Design the adapter between a planetary reducer and the pivot housing that carries it inside a vehicle's hull. The reducer hangs from it with its motor, 18 kg in all. It must keep the two in line and hold 600 N m when the brake bites.

Distances run inboard from the housing's end face, z = 0. The housing has a 79.94 mm bore and twelve M6 threads on a 95 mm circle. A bearing nut, 70 mm across, turns with the arm and reaches to z = 9; the arm's 50 mm tube ends at z = 14. The reducer's face must lie at z = 20. It has a 109.95 mm spigot, 3.5 mm long, and a 12 mm flange with four 9 mm holes on a 150 mm circle, each midway in angle between two of the M6 threads. Its screws come from the motor side. Hull frames leave 94 mm of radius. It is dry there, and 360 are needed a year.

A spigot and a recess on one axis make this a turned part. I use 6061-T6, because it saves weight in a vehicle and the stresses are low.

A 79.89 mm spigot, 4 mm long, enters the housing's bore. A 110 mm recess, 4 mm deep, takes the reducer's. The 73 mm bore clears the turning nut by 1.5 mm all round.

The M6 circle lies under the reducer's spigot, so those heads must disappear. They sit in 11 mm counterbores, 2 mm below the recess floor, on 8 mm of metal. At 600 N m each carries 600 / 0.0475 / 12 = 1.05 kN. Friction at 9 kN preload and 0.15 gives 1.35 kN.

The outer flange is 168 mm across and 16 mm thick, tapped M8 right through for the reducer. Beyond 112 mm diameter it stands 4 mm back from the housing's end face.

The model, in CadQuery:

```python
"""Reducer plate.

z = 0 is the housing's end face, as in the brief, but +z points outboard, so the reducer's face lies at z = -20.
Stations are distances outboard from the vehicle's middle plane; the housing ends at 412.
"""

import math
import cadquery as cq


def sin(a):
    return math.sin(math.radians(a))


def cos(a):
    return math.cos(math.radians(a))


def circle_of(count, d, start=0):
    return [(d / 2 * cos(start + 360 * k / count), d / 2 * sin(start + 360 * k / count)) for k in range(count)]


TAPER_32010 = (50, 80, 20, 15.5)  # bore, outside, width, cup
CUP_FIT = 0.06
HOUSING_END = 412
PLATE_SCREWS, REDUCER_SCREWS = circle_of(12, 95, 15), circle_of(4, 150)
REDUCER_FACE = 392
CLEAR = {3: 3.4, 5: 5.5, 6: 6.6, 8: 9, 10: 11, 12: 12.2}


def steps(datum, *corners):
    """The half section of a round piece from (diameter, station) or (diameter, station, chamfer), as (radius, z)."""
    points, section = [cq.Vector(c[0] / 2, c[1] - datum) for c in corners], []
    for k, (p, c) in enumerate(zip(points, corners)):
        beside = (points[k - 1], points[(k + 1) % len(points)])
        section += [p + (q - p).normalized() * c[2] for q in beside] if len(c) == 3 else [p]
    return [(p.x, p.y) for p in section]


PIVOT_SEAT = TAPER_32010[1] - CUP_FIT
PLATE_SEAT = 404
REDUCER_PLATE_SECTION = steps(
    HOUSING_END, (110, REDUCER_FACE, 0.5), (168, REDUCER_FACE, 1), (168, HOUSING_END - 4, 1), (112, HOUSING_END - 4), (112, HOUSING_END),
    (PIVOT_SEAT - 0.05, HOUSING_END), (PIVOT_SEAT - 0.05, HOUSING_END + 4, 0.5), (73, HOUSING_END + 4), (73, REDUCER_FACE + 4), (110, REDUCER_FACE + 4))


def make_reducer_plate():
    top = cq.Workplane("XY", origin=(0, 0, 4))
    seat = cq.Workplane("XY", origin=(0, 0, PLATE_SEAT - HOUSING_END))
    return (
        cq.Workplane("XZ")
        .polyline(REDUCER_PLATE_SECTION)
        .close()
        .revolve(360, (0, 0, 0), (0, 1, 0))
        .copyWorkplane(top)
        .pushPoints(REDUCER_SCREWS)
        .hole(8)
        .copyWorkplane(top)
        .pushPoints(PLATE_SCREWS)
        .hole(CLEAR[6])
        .copyWorkplane(seat)
        .pushPoints(PLATE_SCREWS)
        .hole(11, 20)
    )


result = make_reducer_plate()
```
